The two halves of an outdoor electrical box meet on a flat, barrel-shaped seam, and this seal must keep jets of water out between them from -30 to +50 °C. The seam's outline is 279 mm high and 162 mm wide, made of four arcs of 316 mm radius with 28 mm corners; its widest line lies 3 mm below mid-height. Measured inward from that outline, the rear half has a groove from 1.2 to 3.8 mm at its mouth and 1.3 to 3.7 mm at its floor, 5 mm deep. The front half has a tongue from 1.8 to 3.0 mm that enters 2.5 mm when the halves meet hard. Screws 74 to 84 mm apart pull them together, and the box is opened for service. 20,000 a year.

The closed gap between tongue and groove floor is 5 - 2.5 = 2.5 mm. A height of 3.4 mm gives 0.9 mm of squeeze, or 26%, enough to keep touching if the seam bows a little between screws.

Silicone stays elastic at -30 °C and recovers after the box is opened. It hardly changes volume, so it needs somewhere to go. The section is 2 x 3.4 = 6.8 mm², and the space under the tongue about 6.1 mm²; the rest rises beside the tongue.

The ring runs from 1.5 to 3.5 mm inside the outline. That leaves 0.2 mm each side at the groove's floor, so it drops in by hand without stretching.

It is moulded as an endless ring in the seam's own shape. Cord cut to length would leave a joint to leak. The mould parts at mid-height, so flash stays off the two faces that seal.

CAD program (CadQuery, mm):

```python
"""Case gasket."""

import math

import cadquery as cq

HEIGHT = 279
WIDTH = 162
ARC, CORNER, BELLY = 316, 28, -3  # radius of sides and ends, of the corners; height of the widest line
GASKET = (1.5, 3.5)
GASKET_H = 3.4


def corner(side):
    """Centre of the right-hand corner round, at the top (1) or the bottom (-1)."""
    dx = ARC - WIDTH / 2
    dy = side * (ARC - HEIGHT / 2) + BELLY
    d = math.hypot(dx, dy)
    h = math.sqrt((ARC - CORNER) ** 2 - (d / 2) ** 2)
    return (-dx / 2 + h * abs(dy) / d, BELLY - dy / 2 + side * h * dx / d)


def outline(inset):
    """The barrel outline: four arcs with round corners."""
    (xt, yt), (xb, yb) = corner(1), corner(-1)
    x, y = WIDTH / 2 - CORNER, HEIGHT / 2 - CORNER
    return (
        cq.Workplane("XY")
        .moveTo(xb, yb)
        .threePointArc((x, BELLY), (xt, yt))
        .threePointArc((0, y), (-xt, yt))
        .threePointArc((-x, BELLY), (-xb, yb))
        .threePointArc((0, -y), (xb, yb))
        .close()
        .offset2D(CORNER - inset, "arc")
    )


gasket = outline(GASKET[0]).extrude(GASKET_H).cut(outline(GASKET[1]).extrude(GASKET_H))

result = gasket
```
